Four of these go into each robot, 1,600 a year. They sit on a 40 mm bar at both ends of two steel tubes that fold up lengthwise to stop a runaway. A tube measures 60 mm outside and 56 mm inside, and must stay centred on the bar so that it can fold evenly. On the washer's other side lies either a flat iron cheek, through which a slot 40.2 mm wide and open at the top lets the bar in, or a polyurethane ring of 68 mm outside diameter. The washer passes on 64 kN once, and the inner ones then slide along the bar as the tube shortens.

Two jobs set the shape: spread the force and centre the tube. The tube's end is only 364 mm² in area, so 64 kN presses on the washer with 176 MPa. C45 bears that, while the polyurethane ring could not. A disc 72 mm across covers the whole 68 mm ring and brings the pressure there down to about 27 MPa. It is 10 mm thick, for at the cheek it also bridges the bar's slot, where a quarter of the tube's rim, or 16 kN, has nothing behind it. Taken as a beam across those 40 mm, disc and spigot together bend at about 190 MPa on the cheek's side and 240 MPa at the spigot's end face, and C45 yields at some 300 MPa.

A spigot of 55.6 mm, 4 mm long, enters the tube with 0.4 mm of play and holds it 8 mm clear of the bar all round. It is short, to leave the tube's length free to fold. The 40.2 mm bore slides on the bar. Everything is round about one axis, so it is turned from a slug and blackened.

The model, in OpenSCAD:

```openscad
// Stop washer.

$fn = 96;

LEAD_IN = 0.5;
STOP_BAR = 40;
STOP_WASHER = [72, 10];
CRUSH_TUBE = [60, 2, 130];

flange_r = STOP_WASHER[0] / 2;
spigot_r = (CRUSH_TUBE[0] - 2 * CRUSH_TUBE[1] - 0.4) / 2;
bore_r = (STOP_BAR + 0.2) / 2;
height = STOP_WASHER[1] + 4;

// Corners (r, z), with a lead-in on each corner that stands out
STOP_WASHER_PROFILE = [
    [flange_r - LEAD_IN, 0],
    [flange_r, LEAD_IN],
    [flange_r, STOP_WASHER[1] - LEAD_IN],
    [flange_r - LEAD_IN, STOP_WASHER[1]],
    [spigot_r, STOP_WASHER[1]],
    [spigot_r, height - LEAD_IN],
    [spigot_r - LEAD_IN, height],
    [bore_r + LEAD_IN, height],
    [bore_r, height - LEAD_IN],
    [bore_r, LEAD_IN],
    [bore_r + LEAD_IN, 0]
];

rotate_extrude()
    polygon(STOP_WASHER_PROFILE);
```
